- Links a sunglasses temple to the metal arm on the lens. Two per pair, one each side: 100,000 a year.
- Datum: hinge axis at mid-height; the open temple runs rearward.
- Arm: a fork with a 1.2 mm gap, its floor 1.8 mm outside the axis, and an M1.4 screw through it. The arm's square end, 4 mm high, lies in the plane of the axis from 1.85 to 3.45 mm outside it, and is the open stop.
- Temple: starts 6 mm back. Its socket is centred 2.1 mm outside the axis, 2.3 × 3.1 mm at the mouth and 9.9 mm deep, narrowing 0.5° a side.
- A bought M1.4 × 2 screw enters from the inner side, 11.5 mm back.
- Swings 91°, held by friction.
- Load: 1 N outward, or up or down, at the temple's tip, 131 mm back and 34.6 mm down. Sweat.

With the temple open, the tip load presses the stop faces together with 131 / 2.65 = 49 N, and the barrel pulls back equally. The web behind the barrel is 2.9 mm deep and sees about 57 MPa. As the tip hangs 34.6 mm low, the same load also bends the 1.15 mm thickness flatwise, which adds 34.6 / (2.9 × 1.15² / 6) = 54 MPa and makes about 111 MPa at the corners of the web. A load up or down twists it, with about 130 MPa of shear. Plastic would fail, so it is 316 stainless steel, and a slight set is still to be tested for.

Metal injection moulding suits the shape and the number. The leaf is the same above and below mid-height, so it turns over to serve the other side and needs only one tool.

The barrel is moulded 0.1 mm proud on each face, then ground to 1.15 mm. It enters the fork with 0.05 mm of play, and the screw pinches that shut for friction. 

The tang is 2.2 × 3 mm and 9.5 mm long, which leaves 0.05 mm all round for epoxy. At the cross hole it is 2.1 mm thick, so the 2 mm screw gets a full grip and doesn't poke through.

The part in CadQuery (millimetres):

```python
"""Hinge leaf."""

from math import cos, radians, sin, tan
import cadquery as cq

BAR_H, BAR_T, CROWN, BAR_EDGE = 4, 1.6, 0.45, 0.25
BARREL_R = 1.6
BARREL_GAP = 0.25
LEAF_WEB_A = 30
KNUCKLE_H, KNUCKLE_LEAD = 1.15, 0.15  # the leaf's barrel is ground, and chamfered to enter the fork
LEG_X = BARREL_R + BARREL_GAP
LEAF_L, SHOULDER_T = 6, 2.6
TANG_X, TANG_T, TANG_H, TANG_L, TANG_DRAFT = 2.1, 2.2, 3, 9.5, 0.5
TANG_R = 0.6
CROSS_Y = 11.5  # temple screw, behind the pivot: it tightens on the tang, and its head is a peg in the temple's wall
THREAD = 1.4
CLEAR = 1.5


def bar_section(thickness):
    """The crowned section of the metalwork, with its flat back on x = 0."""
    edge = thickness - CROWN
    return (
        cq.Sketch()
        .segment((edge, BAR_H / 2), (0, BAR_H / 2))
        .segment((0, -BAR_H / 2))
        .segment((edge, -BAR_H / 2))
        .arc((edge, -BAR_H / 2), (thickness, 0), (edge, BAR_H / 2))
        .assemble()
        .vertices()
        .fillet(BAR_EDGE)
    )


def barrel_outline(slope):
    """A barrel round the pivot, with the web that ties it to a bar running rearward."""
    root = LEG_X + 2 * BAR_EDGE
    x, y = -BARREL_R * sin(radians(slope)), BARREL_R * cos(radians(slope))
    return (
        cq.Workplane("XY")
        .moveTo(x, y)
        .lineTo(root, y + (root - x) * tan(radians(slope)))
        .lineTo(root, 0)
        .lineTo(BARREL_R, 0)
        .threePointArc((0, -BARREL_R), (x, y))
        .close()
    )


def tang(length):
    """The taper of the leaf's tang."""
    section = cq.Sketch().rect(TANG_H, TANG_T).vertices().fillet(TANG_R)
    return (
        cq.Workplane("ZX", origin=(TANG_X, LEAF_L, 0))
        .placeSketch(section)
        .extrude(length, taper=TANG_DRAFT)
    )


def make_hinge_leaf():
    leaf = (
        cq.Workplane("XZ")
        .placeSketch(
            bar_section(BAR_T).moved(cq.Location((LEG_X, 0, 0))),
            bar_section(SHOULDER_T).moved(cq.Location((TANG_X - SHOULDER_T / 2, 0, -LEAF_L))),
        )
        .loft()
    )
    barrel = barrel_outline(LEAF_WEB_A).extrude(KNUCKLE_H / 2, both=True)
    pivot_hole = cq.Workplane("XY").circle(CLEAR / 2).extrude(KNUCKLE_H, both=True)
    cross_hole = cq.Workplane("YZ", origin=(0, CROSS_Y, 0)).circle(THREAD / 2).extrude(2 * TANG_X)
    return (
        leaf.union(barrel)
        .edges("%CIRCLE")
        .filter(lambda e: abs(e.radius() - BARREL_R) < 0.01)
        .chamfer(KNUCKLE_LEAD)
        .union(tang(TANG_L))
        .cut(pivot_hole)
        .cut(cross_hole)
    )


result = make_hinge_leaf()
```
